This spindle hangs a walking robot's leg under its hip and turns it about the vertical. Its seat on the leg is z = 0: a recess 46 mm wide and 2 deep, with four M4 bushes at x, y = ±12 whose 6 mm dowel tips rise 1.3.

Above come two 15×28×7 bearings from z = 6 and 21.5 (inner ring shoulder 19.2), an 18 mm spacer between their inner rings with a hole for the locking screw, a 1 mm shim, a DIN 471 circlip from 29.5, and a sensor ring from 31 to 35, bore 15 with a 0.5 flat at 90°. The bearing housing's underside is at z = 6.

A 6 mm motor shaft reaches down to 14.5. Its 2×2×18 key, at 270°, stands 0.8 proud. An M4 screw locks it at z = 17.25, 172.5°. A 4 mm stop pin stands at radius 19, 0°.

Peak torque is 6 N m, bending at the lower bearing 13 N m. Four a year.

The key decides the material. At 6 N m it presses with 6 / 0.0034 = 1,765 N on 0.8 × 16 mm, which is 138 MPa, so I use 7075-T6. I turn the spindle from bar, then mill, drill and broach it.

The flange fits the 46 mm recess and is 5.5 thick, so it stays 0.5 under the housing. Its four screws must therefore be countersunk. Sockets 1.5 deep underneath take the dowel tips, and a pressed hole takes the stop pin.

A short 18 mm neck carries the lower inner ring. From there the journal is 15 mm up to the top, with the circlip's groove and the sensor's flat.

A 9 mm hollow comes up from below to z = 14.5, where the motor's shaft ends. It is wider than the keyway's 8 mm reach, so the broach runs out into it. The section left at the lower bearing, 15 over 9 mm, has a modulus of 288 mm³: 13 N m gives 45 MPa.

CAD program (CadQuery, mm):

```python
"""Yaw spindle."""

import cadquery as cq

HIP_Z = 596
CLEAR = {2: 2.4, 3: 3.4, 4: 4.5}
SINK = {2: 4.48, 3: 6.72, 4: 8.96}
LEAD_IN = 0.5
SLIP = 0.04  # play of a pilot or spigot, taken off the shaft
BUSH_WALL = 8
TIP_D = 6
TIP_SOCKET = 1.5
YAW_BEARING_BORE, YAW_BEARING_WIDTH = 15, 7  # 6902, sealed, 2.26 kN static
YAW_MOTOR_SHAFT_L = 24  # DCX 22 S, GPX 26, shaft with a keyway
MOTOR_SHAFT_D = 6
FLAT = 0.5
CUP_FLOOR = 3  # under a gearhead's face: the screws' heads end short of its pilot
KEY_W = 2
KEYWAY_DEPTH = 1
SHIM_T = 1
HIP_TOP = 72
TAIL_T = 10
RING_POT_T = 4
BAR_H = 44
BAR_T = 3
BAR_Z = 673
BAR_TOP, BAR_FLOOR = BAR_Z + BAR_H, BAR_Z + BAR_T
HOUSING_PILOT_L = 4
LEDGE_L = 8.5
SPACER_D = 18
LOWER_BEARING_Z = BAR_FLOOR - HOUSING_PILOT_L
UPPER_BEARING_Z = LOWER_BEARING_Z + YAW_BEARING_WIDTH + LEDGE_L
CIRCLIP_Z, CIRCLIP_ROOM = UPPER_BEARING_Z + YAW_BEARING_WIDTH + SHIM_T, 1.5
HOUSING_TOP = CIRCLIP_Z + CIRCLIP_ROOM
SPINDLE_FLANGE_D, SPINDLE_FLANGE_T, SPINDLE_SINK, SPINDLE_SCREWS, SPINDLE_TOP = 46, 5.5, TAIL_T - BUSH_WALL, 24, HOUSING_TOP + RING_POT_T
SPINDLE_Z = HIP_Z + HIP_TOP - SPINDLE_SINK
YAW_RANGE = (-15, 30)
HUB_SCREW_Z, HUB_SCREW_ANGLE = UPPER_BEARING_Z - LEDGE_L / 2, 180 - sum(YAW_RANGE) / 2  # midway between the bearings
SPINDLE_HOLLOW = 9
STOP_PIN_D = 4
STOP_PIN_R = 19
CIRCLIP_GROOVE_D = 14.3
CIRCLIP_GROOVE_W = 1.1
CUP_DROP = 15.5
YAW_FACE = BAR_TOP - CUP_DROP + CUP_FLOOR


def half_section(*points):
    """A profile of (diameter, z) points, to revolve about z."""
    return cq.Workplane("XZ").polyline([(d / 2, z) for d, z in points]).close()


SPINDLE_SHOULDER, SPINDLE_L, SPINDLE_HUB = LOWER_BEARING_Z - SPINDLE_Z, SPINDLE_TOP - SPINDLE_Z, YAW_FACE - YAW_MOTOR_SHAFT_L - SPINDLE_Z
SPINDLE_PROFILE = [(SPINDLE_FLANGE_D - SLIP, 0), (SPINDLE_FLANGE_D - SLIP, SPINDLE_FLANGE_T), (SPACER_D, SPINDLE_FLANGE_T), (SPACER_D, SPINDLE_SHOULDER),
                   (YAW_BEARING_BORE, SPINDLE_SHOULDER), (YAW_BEARING_BORE, SPINDLE_L - LEAD_IN), (YAW_BEARING_BORE - 2 * LEAD_IN, SPINDLE_L)]


def keyed_bore(length):
    """Its keyway lies toward -y."""
    key_l = MOTOR_SHAFT_D / 2 + KEYWAY_DEPTH
    keyway = cq.Workplane("XY").center(0, -key_l / 2).rect(KEY_W, key_l).extrude(length)
    return cq.Workplane("XY").circle(MOTOR_SHAFT_D / 2).extrude(length).union(keyway)


def make_yaw_spindle():
    """The motor's key drives it, with 140 MPa at the peak, and a screw from the side locks the shaft in its bore. A flat at the top clocks the potentiometer."""
    circlip_groove = (
        cq.Workplane("XY", origin=(0, 0, CIRCLIP_Z - SPINDLE_Z))
        .circle(SPACER_D / 2)
        .circle(CIRCLIP_GROOVE_D / 2)
        .extrude(CIRCLIP_GROOVE_W)
    )
    lead_in = cq.Solid.makeCone(
        MOTOR_SHAFT_D / 2 - LEAD_IN, MOTOR_SHAFT_D / 2 + LEAD_IN, 2 * LEAD_IN,
        pnt=cq.Vector(0, 0, SPINDLE_L - 2 * LEAD_IN),
    )
    hub_screw = (
        cq.Workplane("YZ", origin=(0, 0, HUB_SCREW_Z - SPINDLE_Z))  # on the spindle's axis
        .circle(4 / 2)
        .extrude(YAW_BEARING_BORE)
        .rotate((0, 0, 0), (0, 0, 1), HUB_SCREW_ANGLE)
    )
    flat = (
        cq.Workplane("XY", origin=(0, YAW_BEARING_BORE / 2 - FLAT, SPINDLE_L - RING_POT_T))
        .box(YAW_BEARING_BORE, YAW_BEARING_BORE, RING_POT_T, centered=(True, False, False))
    )
    return (
        half_section((0, SPINDLE_HUB), (SPINDLE_HOLLOW, SPINDLE_HUB), (SPINDLE_HOLLOW, 0), *SPINDLE_PROFILE, (0, SPINDLE_L))
        .revolve(360, (0, 0, 0), (0, 1, 0))
        .cut(circlip_groove)
        .cut(keyed_bore(SPINDLE_L))
        .cut(cq.Workplane(obj=lead_in))
        .cut(hub_screw)
        .cut(flat)
        .copyWorkplane(cq.Workplane("XY", origin=(0, 0, SPINDLE_FLANGE_T)))
        .rarray(SPINDLE_SCREWS, SPINDLE_SCREWS, 2, 2)
        .cskHole(CLEAR[4], SINK[4], 90, depth=SPINDLE_FLANGE_T)
        .pushPoints([(STOP_PIN_R, 0)])
        .hole(STOP_PIN_D, SPINDLE_FLANGE_T)
        .copyWorkplane(cq.Workplane("XY"))
        .rarray(SPINDLE_SCREWS, SPINDLE_SCREWS, 2, 2)
        .circle(TIP_D / 2)
        .cutBlind(TIP_SOCKET)
    )


result = make_yaw_spindle()
```
